The carriage of a studio exercise machine has a shallow pad that users lie, kneel and stand on. It needs a covering.

- The pad is foam on a 12 mm plywood board, 668 x 590 mm, and about 59 mm high in the middle.
- Its top falls 16 mm over the last 70 mm to each edge, and its upper edges are rounded.
- The pad is bolted down flat on a deck, from below. The deck runs on past the pad at the head end, but the pad juts out 12 mm past it at the foot end, where fingers can curl under, and 9 mm at each side. The bolts' nuts are in the board, up to 254 mm along and 225 mm across from its centre, and must stay clear.
- The underside may be stepped back at the rim for the covering.
- It is wiped with disinfectant after each class, and must have no seam under the user.

400 a year.

No seam on top means one piece, and the pad allows it: it is shallow, with a gentle crown and rounded edges, so a flat sheet can be stretched over it. I choose vinyl-coated cloth, 1 mm thick, which wipes clean and keeps sweat out of the foam.

The sheet is pulled over the foam, down the sides and 29 mm under the board, where it is stapled to the plywood. A turn of 17 mm would be room for a row of staples, but would not keep them out of reach of skin: at the foot end 12 mm of the turn juts out past the deck, and only 5 mm would lie covered. With 29 mm, 17 mm lies covered there. The staples go in the inner 10 mm, so they are at least 7 mm in from the deck's edge. The middle of the underside stays bare, an opening of 610 x 532 mm, so all the nuts are clear of the cloth. At the four corners the flat sheet has cloth to spare, which is laid in folds down the side and cut away to one layer under the board. The turned rim is then only as thick as the cloth, and a 1 mm step in the board takes it, so the pad lies flat on the deck. I ask the board's designer to make that step 29.5 mm wide all round, which leaves the cloth's edge 0.5 mm of room.

CAD program (CadQuery, mm):

```python
"""Pad cover."""

import cadquery as cq

CLOTH = 1
WRAP = 30  # turn under the board, from the cover's outer face; staples in the inner 10 mm, covered by the deck
PAD = (670, 592, 60)
PAD_CORNER = 16
CROWN, CROWN_R, PAD_R = (70, 16), 150, 22  # run and fall of the pad's crown, its blend, the edge radius


def crowned(plane, size, across, along, inset):
    """The pad's section on one plane, run straight across it."""
    half = [(size / 2, 0), (size / 2, PAD[2] - CROWN[1]), (size / 2 - CROWN[0], PAD[2])]
    section = (
        cq.Workplane(plane)
        .workplane(offset=-across / 2)
        .polyline(half + [(-x, z) for x, z in half[::-1]]).close()
    )
    if inset:
        section = section.offset2D(-inset)
    return (
        section.extrude(across)
        .edges(along).edges(">>Z[1]").fillet(PAD_R - inset)
        .edges(along).edges(">Z").fillet(CROWN_R - inset)
    )


def pad_shape(inset):
    """The crowned pad, so much inside its cover's outer face."""
    outline = (
        cq.Workplane("XY")
        .box(PAD[0] - 2 * inset, PAD[1] - 2 * inset, PAD[2], centered=(True, True, False))
        .edges("|Z").fillet(PAD_CORNER - inset)
    )
    return (
        crowned("XZ", PAD[0], PAD[1], "|Y", inset)
        .intersect(crowned("YZ", PAD[1], PAD[0], "|X", inset))
        .intersect(outline)
    )


def opening(size):
    """What a cover leaves bare underneath."""
    return (
        cq.Workplane("XY")
        .box(size[0] - 2 * WRAP, size[1] - 2 * WRAP, CLOTH, centered=(True, True, False))
        .edges("|Z").fillet(10)
    )


result = pad_shape(0).cut(pad_shape(CLOTH)).cut(opening(PAD))
```
